We need a flanged wheel for a floor-rail cart, 200 a year. It runs at 25 m/min on a sunk rail with a 40 mm wide head; the flangeway beside it is 25 mm deep. The axle sits 175 mm above the rail head.

Shaft: 85.09 mm diameter, with a key 22 mm wide and 14 mm high that lies 9 mm deep in the shaft. The wheel is clamped between a shoulder and a sleeve 88 mm apart, both 94 mm in diameter.

Room: bearing housings stand 54 mm from the wheel's middle plane on both sides, and the frame arches over it 215 mm above the axle.

Loads: 70 kN down, 7 kN sideways on the flange, and 775 N m of peak drive torque. Dust and dropped grit are normal.

The axle's height sets a 350 mm tread. On a 40 mm rail, 70 kN is 5 N/mm² of projected contact, and with grit about, the tread must be hard. I choose 42CrMo4, hardened and tempered.

Solid, the wheel would be needlessly heavy, so it is sand-cast with a hollow on each face: a 30 mm web between a 140 mm hub and a rim about 30 mm thick, with 3 degrees of draft and 8 mm fillets. It is 100 mm wide, 4 mm clear of each housing. The flange is 20 mm high, 5 mm off the groove's floor, and 20 mm thick, with a 3 mm root radius.

The tread, hub faces and bore are machined. The 85 mm bore presses on with 0.09 mm, and a broached keyway backs it up. Four 8.5 mm holes in the web hold the wheel on the mill.

CAD program (build123d, mm):

```python
"""Wheel. Single flange on the -z side; cast, and milled, as the lathe swings only 280."""

import math
from build123d import *

TREAD_D, WHEEL_W, FLANGE_W, FLANGE_H = 350, 100, 20, 20
RIM_BORE, WHEEL_WEB, HUB_D, HUB_W, WHEEL_DRAFT, WHEEL_FILLET = 290, 30, 140, 88, 3, 8
TREAD_ROOT, WHEEL_CHAMFER = 3.048, 3
HOLD_D, HOLD_PCD, HOLD_HOLES = 8.5, 180, 4  # they hold the wheel on the mill
WHEEL_BORE = 85
WHEEL_KEY = (22, 14, 70, 9)
KEY_ROOM = 0.4


def outline(points, plane=Plane.XY):
    """A polygon; a third number rounds that corner."""
    with BuildSketch(plane) as sketch:
        Polygon(*[p[:2] for p in points], align=None)
        for p in points:
            if len(p) == 3:
                fillet(sketch.vertices().sort_by_distance((p[0], p[1], 0))[0], p[2])
    return sketch.sketch


def circles(d, points, plane=Plane.XY):
    with BuildSketch(plane) as sketch:
        with Locations(*points):
            Circle(d / 2)
    return sketch.sketch


def ring_of(pcd, count, turn=0):
    return [(pcd / 2 * math.cos(a), pcd / 2 * math.sin(a)) for a in (math.radians(turn + 360 * k / count) for k in range(count))]


def key_top(key, radius):
    return radius - key[3] + key[1] + KEY_ROOM


def keyway(key, radius):
    """A hub's keyway, on its +x side."""
    top = key_top(key, radius)
    return outline([(0, -key[0] / 2), (top, -key[0] / 2), (top, key[0] / 2), (0, key[0] / 2)])


def wheel_dish(side):
    """The cast hollow between hub and rim on one face of the wheel, from the hub outward."""
    hub, rim, floor = HUB_D / 2, RIM_BORE / 2, WHEEL_WEB / 2
    lean = lambda z: (WHEEL_W / 2 - z) * math.tan(math.radians(WHEEL_DRAFT))
    return [(hub + lean(HUB_W / 2), side * HUB_W / 2), (hub + lean(floor), side * floor, WHEEL_FILLET),
            (rim - lean(floor), side * floor, WHEEL_FILLET), (rim, side * WHEEL_W / 2)]


bore, hub, tread, face, c = WHEEL_BORE / 2, HUB_W / 2, TREAD_D / 2, WHEEL_W / 2, WHEEL_CHAMFER
tip, flank = tread + FLANGE_H, FLANGE_W - face
rim = [(tread - c, face), (tread, face - c), (tread, flank, TREAD_ROOT), (tip - c, flank), (tip, flank - c), (tip, c - face), (tip - c, -face)]
with BuildPart() as wheel:
    revolve(outline([(bore, hub - 1), (bore + 1, hub), *wheel_dish(1), *rim, *wheel_dish(-1)[::-1], (bore + 1, -hub), (bore, 1 - hub)], Plane.XZ), Axis.Z)
    extrude(keyway(WHEEL_KEY, bore), WHEEL_W, both=True, mode=Mode.SUBTRACT)
    extrude(circles(HOLD_D, ring_of(HOLD_PCD, HOLD_HOLES, 45)), WHEEL_WEB, both=True, mode=Mode.SUBTRACT)

result = wheel.part
```
